A robot's battery is changed from below, with the robot on a stand. The pack goes up through an opening in the steel chassis floor and then stands on the lid you design. The lid is all that holds it up.

Take the opening's middle as datum, y across the robot. The opening is 109.6 mm along x and 203.6 mm along y, in sheet 3 mm thick. Four M4 nuts sit in that sheet at (±16, ±120). The pack measures 108 x 202 mm and weighs 5.2 kg. Reckon with three times its weight, about 150 N, when the robot drops off a sill. A foam pad above presses it down lightly.

The chassis floor's underside is 30 mm above the ground. Nothing of yours may hang lower than 20 mm, and nothing may catch on carpet strips. Floors get mopped. We make 4,000 robots a year, each with one lid.

A flat plate does the job, so it is laser-cut from 3 mm galvanised steel, with no bends.

It works as a beam between the two rows of screws, 240 mm apart. With 150 N spread over the pack's length, the moment in the middle is 75 × (120 − 50.5) = 5,200 N·mm. Over a section of 120 x 3 mm that gives 29 MPa, far below the steel's yield, and the lid sags by about half a millimetre.

The main field, 120 x 222 mm, overlaps the opening by 5 mm at the sides and 9 mm at the ends. A narrower tongue, 56 mm wide, runs on to 260 mm overall and carries the screws, where the moment is small.

The holes are countersunk, so the screw heads lie flush and can't catch. The underside is then 27 mm above the floor.

The model, in FreeCAD:

```python
"""Battery lid, drawn upside down: z = 0 lies against the chassis floor, and the countersunk face at z = 3 looks at the ground."""

import FreeCAD as App
import Part
from FreeCAD import Vector
import math

SIDES = (-1, 1)  # left, right
CLEAR = {3: 3.4, 4: 4.5, 5: 5.5, 6: 6.6}  # clearance holes, ISO 273


def corners(x, y, about=(0, 0)):
    return [(about[0] + a * x, about[1] + b * y) for a in SIDES for b in SIDES]


def rounded_plate(length, width, thickness, radius):
    plate = Part.makeBox(length, width, thickness, Vector(-length / 2, -width / 2, 0))
    upright = [e for e in plate.Edges if e.BoundBox.ZLength > thickness / 2]
    return plate.makeFillet(radius, upright)


PAN_T = 3
BATTERY = (108, 202, 140)
LID_SCREWS = corners(16, 120)

lid = rounded_plate(BATTERY[0] + 12, BATTERY[1] + 20, PAN_T, 6)
lid = lid.fuse(rounded_plate(2 * LID_SCREWS[-1][0] + 24, 2 * LID_SCREWS[-1][1] + 20, PAN_T, 6))
lid = lid.removeSplitter()

hole_r = CLEAR[4] / 2
sink_r = 4.48
sink_depth = (sink_r - hole_r) / math.tan(math.radians(90 / 2))
for x, y in LID_SCREWS:
    lid = lid.cut(Part.makeCylinder(hole_r, PAN_T + 2, Vector(x, y, -1)))
    lid = lid.cut(Part.makeCone(hole_r, sink_r, sink_depth, Vector(x, y, PAN_T - sink_depth)))

result = lid
Part.show(result)
```
